A lithium-ion cell, 18.6 mm across and 69.3 mm long, lies along the main board of a toy robot, with a metal tab rising from the board at either end. Its lowest line stands 0.7 mm above the board, and the part wanted here fills that gap: it keeps the cell's sleeve off the board and presses the cell up into a cradle in the cover, also when the parcel is dropped. It must stay put on the board while the cell is laid in, and 50,000 are needed a year.

A rigid spacer would pass a knock straight on and could not take up the scatter of cell and case. Foam does both, and is die-cut from tape with adhesive on one side, so it stays on the board during assembly.

It is 1 mm thick and the gap is 0.7 mm. The 0.3 mm of squeeze is what presses the cell into its cradle.

A round cell sinks into the foam over a width of 2 × √(9.3² − 9²) = 4.7 mm. The pad is 9 mm wide, which leaves about 2 mm on each side for a strip stuck on slightly askew.

At 66 mm it is 3.3 mm shorter than the cell, so it stays clear of both tabs. The corners have a 1 mm radius.

The model, in CadQuery:

```python
"""Cell pad."""

import cadquery as cq

CELL_PAD = (66, 9, 1)

result = (
    cq.Workplane("XY")
    .box(*CELL_PAD, centered=(True, True, False))
    .edges("|Z")
    .fillet(1)
)
```
